A latch on the handle of pruning shears has to stay where the thumb puts it: folded, locked or swung out. This part presses on the latch's heel to hold it there.

Origin: the centre of the fixing rivet (2.5 mm) on a flat seat in the handle; x toward the handle's end, heights above the seat.

- The seat runs from x = -5 to 30 and is flat over a width of 6.2 mm between walls.
- Latch hinge: x = 49, height 11.2. The heel has flats 4 mm from the hinge, and corners between them up to 5.6 mm from it.
- With the latch folded, the heel's flat touches at x = 49.6, height 7.2.
- From x = 41 to 54 the part passes between two ears 5.2 mm apart.
- The handle ends at x = 58.
- Force on a flat: 20 to 30 N.
- Outdoor use, oiled. 30,000 a year.

A long cantilever gives a steady push while the heel's corners press it down by up to 1.6 mm. It is blanked along the grain of hard spring-steel strip, 1.2 mm thick, and bent further than it sits, which supplies the preload of about 25 N.

The foot is flat as far as x = 11.4, then the blade climbs to the heel. Under the folded latch it sits at 9 degrees, but a leaf bent to 9 degrees would not press at all. It is therefore bent to 14.5 degrees, 5.5 more, and the program draws it so, free. When the latch is pinned in, its heel pushes the blade back by 3.7 mm. The bend has a 5 mm inside radius, four thicknesses, so that hard strip does not crack.

From bend to heel is about 38 mm, and from rivet to heel 49.4 mm; the foot is held only at the rivet, so it bends too. At a mean width of 5.4 mm the leaf's second moment of area is 0.78 mm4, and the 3.7 mm give 3 x 206,000 x 0.78 x 3.7 / (38 x 38 x 49.4) = 25 N, within the 20 to 30 N. At the bend, 25 x 38 / 1.34 mm3 = 710 MPa. A heel corner raises the force to about 35 N and the stress to about 1,000 MPa.

The strip is 6 mm wide at the foot, where the seat's walls keep it roughly in line on one rivet. It tapers to 4.4 mm and is 4.8 mm wide where it enters between the ears. The walls would let it swing by over 1 mm there, and the ears are only 0.2 mm away on each side, so they are what stops it turning; it is centred between them when it is riveted.

CAD program (CadQuery, mm):

```python
"""Leaf spring, drawn free: it is bent 5.5 degrees further than it sits under the folded latch.

Its foot lies on y = 0 with the rivet at the origin; the blade rises to the latch's heel, toward -y.
HINGE and LEAF_AT are counted from the shears' pivot, with y toward the handle's back.
"""

from math import cos, radians, sin, tan
import cadquery as cq

HINGE = (129, 5.7)
LEAF_RISE = 9  # the leaf's slope as it sits, and so the folded latch's
LEAF_PRELOAD = 5.5  # degrees that it is bent further, to press the heel with 25 N
LEAF_FREE = LEAF_RISE + LEAF_PRELOAD
HEEL = 4
LEAF_T, LEAF_W, LEAF_TIP_W, LEAF_BEND_R, LEAF_END_R, LEAF_TIP = 1.2, 6, 4.4, 5, 2, 7.2
LEAF_AT = (80, 16.9)
LEAF_TAIL = 4.5
RIVET_D = 2.5
RIVET_PLAY = 0.1


def polar(r, angle, origin):
    return cq.Vector(origin[0] + r * cos(radians(angle)), origin[1] + r * sin(radians(angle)))


ON_HEEL = polar(HEEL, 90 - LEAF_RISE, HINGE) - cq.Vector(*LEAF_AT)
LEAF_ARM = (-LEAF_T - ON_HEEL.y) / sin(radians(LEAF_RISE))
LEAF_KNEE = ON_HEEL.x - LEAF_ARM * cos(radians(LEAF_RISE))

tip = polar(LEAF_ARM + LEAF_TIP, -LEAF_FREE, (LEAF_KNEE, -LEAF_T))
under_tip = polar(LEAF_T, 90 - LEAF_FREE, (tip.x, tip.y))
under_knee = LEAF_KNEE + LEAF_T * tan(radians(LEAF_FREE / 2))

plan = (
    cq.Workplane("XZ")
    .polyline([
        (-LEAF_TAIL, -LEAF_W / 2),
        (tip.x, -LEAF_TIP_W / 2),
        (tip.x, LEAF_TIP_W / 2),
        (-LEAF_TAIL, LEAF_W / 2),
    ])
    .close()
    .extrude(20, both=True)
    .edges("|Y")
    .fillet(LEAF_END_R)
)

leaf = (
    cq.Workplane("XY")
    .polyline([
        (-LEAF_TAIL, -LEAF_T),
        (LEAF_KNEE, -LEAF_T),
        (tip.x, tip.y),
        (under_tip.x, under_tip.y),
        (under_knee, 0),
        (-LEAF_TAIL, 0),
    ])
    .close()
    .extrude(LEAF_W, both=True)
    .edges(cq.selectors.NearestToPointSelector((LEAF_KNEE, -LEAF_T, 0)))
    .fillet(LEAF_BEND_R)
    .edges(cq.selectors.NearestToPointSelector((under_knee, 0, 0)))
    .fillet(LEAF_BEND_R + LEAF_T)
    .intersect(plan)
    .cut(cq.Workplane("XZ").circle((RIVET_D + RIVET_PLAY) / 2).extrude(2 * LEAF_T))
)

result = leaf
```
